- Cushions one disc of a twin road wheel that runs on the inner face of a rubber track.
- Rim: aluminium, 190 mm across and 70 mm wide, with a 1 mm chamfer at each edge.
- The track's guide lugs pass beside the wheel, 4 mm from the rim's inner edge.
- The next wheel's axle is 265 mm away, and 225 mm with both suspension arms on their stops; the wheels must not touch there.
- Load: 1.1 kN standing, 3.4 kN with the suspension on its stop.
- Speed: about 100 rpm, in both directions, with hard sideways scrub when the vehicle turns on the spot.
- Grit, water and mud.
- 480 a year.

Scrub is the hard part here: a loose ring would walk off its rim. So the tyre is natural rubber, moulded and vulcanised directly onto the blasted and primed aluminium. At 480 a year, one simple mould is worth having.

The rubber is 15 mm thick, which makes the wheel 220 mm across and leaves 5 mm to the next one at the stops. It is 68 mm wide, of which the rounded edges leave 58 mm flat, so the worst load is up to 3,400 / 58 = 59 N per millimetre of width.

It covers the flat of the rim and stops at the chamfers, 1 mm short of each edge. The mould can shut on metal there, and the bond line stays off the corner where lugs and stones would peel it. That also leaves 5 mm to the guide lugs.

The outer edges are rounded to 5 mm, so they don't tear when the track scrubs across them.

The part in CadQuery (millimetres):

```python
"""Tyre. Vulcanised onto the blasted and primed rim.

z runs along the axle, away from the guide lugs; the rim's inner edge lies at z = 2.
"""

import cadquery as cq

WHEEL_R = 110
RIM_R = 95
WHEEL_IN = 48
WHEEL_OUT = 120

result = (
    cq.Workplane("XY", origin=(0, 0, 3))
    .circle(WHEEL_R)
    .extrude(WHEEL_OUT - WHEEL_IN - 1 - 3)
    .edges("%CIRCLE")
    .fillet(5)
    .faces(">Z")
    .workplane()
    .hole(2 * RIM_R)
)
```
